A spindle brake squeezes two turning discs between thin standing plates. This part is one of those plates. It must follow the piston along the axis, yet hold the spindle without any play.
- Housing bore round it: 156 mm.
- Fixing points: five M4 screws on a 147.5 mm circle, with 8 mm spacers under the plate.
- Five return springs, 7.2 mm in diameter, pass it on the same circle, midway between the screws.
- Friction ring: 126 to 138 mm diameter, on one or both faces.
- Room between neighbouring discs: 1.0 mm, of which 0.25 mm on each side must stay free when released.
- Travel of the friction ring: up to 1.0 mm, at every clamping.
- Torque: up to 75 N m.
- Two plates per table, for 400 tables a year.

A plate that slides on pins would follow the piston, but the pins need clearance, and the work would rock by it. Here the plate is screwed fast and its own rim bends. It is laser-cut from spring steel, 1.0 − 2 × 0.25 = 0.5 mm thick.

Five curved slits, each about 57° long, part the rim from the friction ring. Each leaves a strap with a screw at its middle. At 75 N m the plate passes 75 / 0.07375 / 5 = 203 N to each screw, and the straps carry it along their length, where they are stiff.

Toward both ends each slit widens from 1.2 to 4 mm. This narrows the strap to 4.5 mm, so it bends evenly, and ends the slit in a 2 mm radius. I estimate under 500 MPa at full travel and torque, still to be tested.

Five notches, 8.5 mm wide, let the return springs through with 0.65 mm on each side. The outside is 155 mm, 0.5 mm clear of the bore.

The part in CadQuery (millimetres):

```python
"""Stator plate. Its rim is slit into straps, which let it follow the piston and carry the torque without play."""

from math import acos, atan2, cos, degrees, hypot, radians, sin
import cadquery as cq

CLEAR = {4: 4.5, 5: 5.5, 6: 6.6, 8: 9, 10: 11}  # ISO 273 clearance holes


def circle(d, count, start=0):
    """Evenly spaced places on a bolt circle."""
    return [polar(d / 2, start + 360 * k / count) for k in range(count)]


def polar(r, angle):
    return r * cos(radians(angle)), r * sin(radians(angle))


FRICTION_ID = 126
FRICTION_OD = 138
BRAKE_T = 0.5
STATOR_D, RIM_CIRCLE, STRAPS, SLIT_W, SLIT_ARC, NOTCH_W = 155, 147.5, 5, 1.2, 54, 8.5
SLIT_END_W, SLIT_END_ARC = 4, 18  # each slit widens to both sides of its screw, so that the straps bend evenly and end in a large radius
STATOR_SCREWS = {"size": 4, "length": 10, "spots": circle(RIM_CIRCLE, STRAPS)}

plate = (
    cq.Workplane("XY")
    .circle(STATOR_D / 2)
    .circle(FRICTION_ID / 2)
    .pushPoints(STATOR_SCREWS["spots"])
    .circle(CLEAR[STATOR_SCREWS["size"]] / 2)
    .extrude(BRAKE_T)
)

# Radii of the slit's inner side, its narrow middle and its wide ends
r_in = FRICTION_OD / 2
r_mid = r_in + SLIT_W
r_end = r_in + SLIT_END_W

# The wide ends run from angle near to angle far and are closed by half circles
far = SLIT_ARC / 2
near = far - SLIT_END_ARC
cap_r = SLIT_END_W / 2
cap_circle = r_in + cap_r
tip_r = hypot(cap_circle, cap_r)
tip = degrees(atan2(cap_r, cap_circle))
# Where the inner half circles run into the narrow middle
meet = near - degrees(acos((cap_circle**2 + r_mid**2 - cap_r**2) / (2 * cap_circle * r_mid)))

slit = (
    cq.Workplane("XY")
    .moveTo(*polar(r_in, -far))
    .threePointArc((r_in, 0), polar(r_in, far))
    .threePointArc(polar(tip_r, far + tip), polar(r_end, far))
    .threePointArc(polar(r_end, (far + near) / 2), polar(r_end, near))
    .threePointArc(polar(tip_r, near - tip), polar(r_mid, meet))
    .threePointArc((r_mid, 0), polar(r_mid, -meet))
    .threePointArc(polar(tip_r, tip - near), polar(r_end, -near))
    .threePointArc(polar(r_end, -(far + near) / 2), polar(r_end, -far))
    .threePointArc(polar(tip_r, -far - tip), polar(r_in, -far))
    .close()
    .extrude(BRAKE_T)
)
for k in range(STRAPS):
    plate = plate.cut(slit.rotate((0, 0, 0), (0, 0, 1), 360 * k / STRAPS))

notches = (
    cq.Workplane("XY")
    .polarArray(STATOR_D / 2, 180 / STRAPS, 360, STRAPS)
    .slot2D(STATOR_D - RIM_CIRCLE + NOTCH_W, NOTCH_W)
    .extrude(BRAKE_T)
)

result = plate.cut(notches)
```
